A microscope swings through 45° on a 12 mm shaft, and a thin light shield swings with it on each side. This part fills the space on the shaft between the swinging frame and the fixed bearing housing, and carries the shield's eye. With the frame's side face as zero, the shield lies from 6.5 to 9.5 mm; its eye is 38 mm across with an 18.2 mm hole. The housing's face is at 11 mm and has a 13 mm bore. The shield must never rub on the housing, even if the frame drifts sideways. Nothing else comes within 22 mm of the shaft's axis. The only load is the shield's weight and light side thrust, the part stays in view in a clean room, and 60 are needed each year.

One stepped ring does all three jobs. The large step, 38 mm across and 6.5 long, fills the space up to the shield and backs its whole eye. The small step is 18 mm across, so the shield's hole centres on it with 0.2 mm of play.

The small step runs on to 10.8 mm, 1.3 mm past the shield. If the frame drifts, this end face touches the housing after 0.2 mm, while the shield is still well clear. With its 0.5 mm chamfer the face is 17 mm across and meets the housing around the 13 mm bore, so it can't dip in.

The bore is 12.1 mm, which slides onto the shaft by hand. The ring is trapped between frame and housing and needs no screw of its own.

With so little load, the quickest steel to turn is the right one: free-cutting bar, turned, drilled and parted off. That steel rusts, so it is chrome plated, which also suits a visible part in a clean room.

The part in FreeCAD (millimetres):

```python
"""Pivot collar. z runs outward along the shaft from the frame's middle; the frame's side face, zero in the brief, is at z = 85."""

import FreeCAD as App
import Part
from FreeCAD import Vector

PIVOT_D = 12
BOSS_D = 38
BOSS_X = 96
SWING_W = 170
SHIELD_X = 91.5
Z = Vector(0, 0, 1)


def revolved(outline):
    """A half section of corners (r, z), turned about z."""
    corners = [Vector(c[0], 0, c[1]) for c, before in zip(outline, [outline[-1], *outline]) if c != before]
    profile = Part.Face(Part.makePolygon(corners + corners[:1]))
    return profile.revolve(Vector(0, 0, 0), Z, 360)


def turned(start, *steps, edge=0.3):
    """A stepped round along z: from start, each step (diameter, to). The ends are chamfered by edge."""
    outline, z = [], start
    for d, to in steps:
        outline += [(d / 2, z), (d / 2, to)]
        z = to
    (first, _), (last, _) = outline[0], outline[-1]
    return revolved([(0, start), (first - edge, start), (first, start + edge), *outline[1:-1], (last, z - edge), (last - edge, z), (0, z)])


part = turned(SWING_W / 2, (BOSS_D, SHIELD_X), (18, BOSS_X - 0.2), edge=0.5)
part = part.cut(turned(SWING_W / 2, (PIVOT_D + 0.1, BOSS_X), edge=0))

result = part
Part.show(result)
```
